The lifting deck of a mobile robot is guided by four upright posts that rise and fall with it through 60 mm. Each post slides in a fixed sleeve 61 mm long, which has a plain bush of 20 mm bore and 15 mm length at each end.

Below the sleeve the post stands on a steel beam 25.4 mm thick, drilled for an M8 countersunk screw from underneath. On top it carries the deck, held by a 12.5 mm thick cap, also drilled for M8. A 4 mm buffer ring sits on the post at each end and must meet the sleeve 1 mm beyond the stroke. When the robot brakes, the deck pushes each post sideways at its top with 220 N; the vertical load is up to 1.9 kN. The hall is dry, and 100 posts are made a year.

Stroke, sleeve and stops add up to the length: 60 + 61 + 2 × (4 + 1) = 131 mm. Plain bushes want a hard, smooth partner, so I cut the post from hardened shafting, face and tap both ends, and grind it to 19.94 mm, which leaves 0.06 mm of play in the bushes.

The worst bending comes with the deck up, when its underside stands about 72 mm above the middle of the upper bush. 220 N × 72 mm = 16 N m, or about 20 MPa in a 20 mm bar, so the diameter is ample and the post stays straight in its bushes.

Both ends have an M8 thread 18 mm deep. A 40 mm screw through the beam reaches 14.6 mm into it, and a 25 mm screw through the cap 12.5 mm. The upper end has a 1 mm chamfer, so that a sleeve with its bushes can be lowered over it; the lower end has 0.5 mm.

The part in CadQuery (millimetres):

```python
"""Guide post."""

import cadquery as cq

PITCH = {3: 0.5, 4: 0.7, 5: 0.8, 6: 1, 8: 1.25, 10: 1.5}
RUN_OUT = 2
POINT = 0.3
LEAD_IN = 0.5
POST_D, POST_PLAY, POST_L, POST_THREAD = 20, 0.06, 131, 18


def drilled(d, depth):
    """A blind hole with the point of its tap drill; its mouth is at the origin, with z pointing out."""
    core = d - PITCH[d]
    bottom = depth + RUN_OUT * PITCH[d]
    return (
        cq.Workplane("XZ")
        .polyline([
            (0, 0),
            (d / 2, 0),
            (d / 2, -depth),
            (core / 2, -depth),
            (core / 2, -bottom),
            (0, -bottom - POINT * core),
        ])
        .close()
        .revolve(360, (0, 0), (0, 1))
    )


post = (
    cq.Workplane("XY")
    .circle((POST_D - POST_PLAY) / 2)
    .extrude(POST_L)
    .faces("<Z").edges().chamfer(LEAD_IN)
    .faces(">Z").edges().chamfer(1)
)
thread = drilled(8, POST_THREAD)
post = post.cut(thread.translate((0, 0, POST_L)))
post = post.cut(thread.rotate((0, 0, 0), (1, 0, 0), 180))

result = post
```
